Two of these wheels raise a carriage on ISO 606 12A chains: pitch 19.05, rollers 11.91, 12.6 mm between the inner plates.

- It is driven at 1.8 rpm by a 35 mm shaft with a 10 x 8 key. The lift speed should be 750 to 950 mm/min.
- It bears on the end of a gearbox sleeve 50 mm in diameter; the housing stands 5 mm behind that end. The chain's middle runs 30 mm in front of it.
- Both runs go down through 34 mm square slots centred about 76 mm from the shaft's axis.
- The shaft ends 53.5 mm from the sleeve. A 50 mm washer, 8 thick, on an M10 screw holds the wheel on.
- Torque up to 380 N m, if the other chain has broken. The chains are open and greased. 120 a year.

Speed and slots both point to about 25 teeth. The pitch diameter is then 152 mm, so each run hangs in the middle of its slot, and 1.8 rpm gives 857 mm/min. With 25 teeth the chain's speed ripples by only 0.8 %.

I turn the blank from C45 and mill the teeth to the ISO 606 form, 11.7 wide, to fit between the plates. Both sides of the teeth are relieved by 2.5 mm over 9.5 mm of height, which leads the chain on if it hangs a little aside.

Toward the gearbox a 50 mm boss matches the sleeve and sets the teeth 30 mm out. The outer hub is 80 mm in diameter, and the whole wheel is 62 long. A recess, 56 x 8, takes the washer flush; its floor is 54 mm from the sleeve, just past the shaft's end, so the washer clamps the wheel and not the shaft.

The part in CadQuery (millimetres):

```python
"""Sprocket."""

import math
import cadquery as cq

KEYS = {6: (6, 3.5, 2.8), 10: (8, 5, 3.3), 12: (8, 5, 3.3)}  # DIN 6885 by width: height, depth in the shaft, depth in the hub
shaft_d = 35
hub_key = (10, 36)
sleeve_length = 120
chain_pitch = 19.05
chain_roller = 11.91
sprocket_teeth, sprocket_width, sprocket_tip_d, sprocket_hub_d, sprocket_length = 25, 11.7, 161, 80, 62
seating_angle, flank_r, tooth_relief, tooth_relief_height = 130, 50, 2.5, 9.5  # ISO 606 tooth form for 12A
sprocket_r = chain_pitch / 2 / math.sin(math.pi / sprocket_teeth)
recess_d = 56
recess_depth = 8
chain_y = 90


def half_section(corners):
    """Corners (radius, z) of a turned piece, revolved about Z."""
    return cq.Workplane("XZ").polyline(corners).close().revolve(360, (0, 0), (0, 1))


def polar(r, angle):
    return r * math.cos(math.radians(angle)), r * math.sin(math.radians(angle))


def sprocket_outline(plane):
    """ISO 606 teeth: a seat for each roller, and flanks that run on from its ends to the tips."""
    seat, step, tip = chain_roller / 2 + 0.1, 360 / sprocket_teeth, sprocket_tip_d / 2
    lean_x, lean_y = polar(1, 180 - seating_angle / 2)
    foot = (sprocket_r + lean_x * seat, lean_y * seat)
    centre = (sprocket_r + lean_x * (seat + flank_r), lean_y * (seat + flank_r))
    foot_r, foot_angle = math.hypot(*foot), math.degrees(math.atan2(foot[1], foot[0]))
    centre_r, centre_angle = math.hypot(*centre), math.degrees(math.atan2(centre[1], centre[0]))
    lag = centre_angle - math.degrees(math.acos((tip ** 2 + centre_r ** 2 - flank_r ** 2) / (2 * tip * centre_r)))
    sketch = plane.moveTo(*foot)
    for k in range(sprocket_teeth):
        turn = k * step
        sketch = (
            sketch
            .radiusArc(polar(tip, turn + lag), -flank_r)
            .radiusArc(polar(tip, turn + step - lag), -tip)
            .radiusArc(polar(foot_r, turn + step - foot_angle), -flank_r)
            .threePointArc(polar(sprocket_r - seat, turn + step), polar(foot_r, turn + step + foot_angle))
        )
    return sketch.close()


sprocket_teeth_z = chain_y - (sleeve_length + sprocket_width) / 2

bore, hub, floor, tip = shaft_d / 2, sprocket_hub_d / 2, sprocket_length - recess_depth, sprocket_tip_d / 2
recess = recess_d / 2

sprocket = half_section([
    (bore + 1, 0), (25 - 1, 0), (25, 1),
    (25, sprocket_teeth_z), (hub, sprocket_teeth_z),
    (hub, sprocket_length - 2), (hub - 2, sprocket_length),
    (recess + 1, sprocket_length), (recess, sprocket_length - 1),
    (recess, floor), (bore, floor), (bore, 1),
])

teeth = (
    sprocket_outline(cq.Workplane("XY", origin=(0, 0, sprocket_teeth_z)))
    .moveTo(0, 0)
    .circle(hub - 1)
    .extrude(sprocket_width)
)
sprocket = sprocket.union(teeth)

for side, way in ((sprocket_teeth_z, 1), (sprocket_teeth_z + sprocket_width, -1)):  # the relief leads the chain's plates over the tips
    sprocket = sprocket.cut(half_section([
        (tip - tooth_relief_height, side),
        (tip + tooth_relief_height, side),
        (tip + tooth_relief_height, side + way * 2 * tooth_relief),
    ]))

hub_keyway = cq.Workplane("XY").box(
    bore + KEYS[hub_key[0]][2], hub_key[0], sprocket_length, centered=(False, True, False)
)
sprocket = sprocket.cut(hub_keyway)

result = sprocket
```
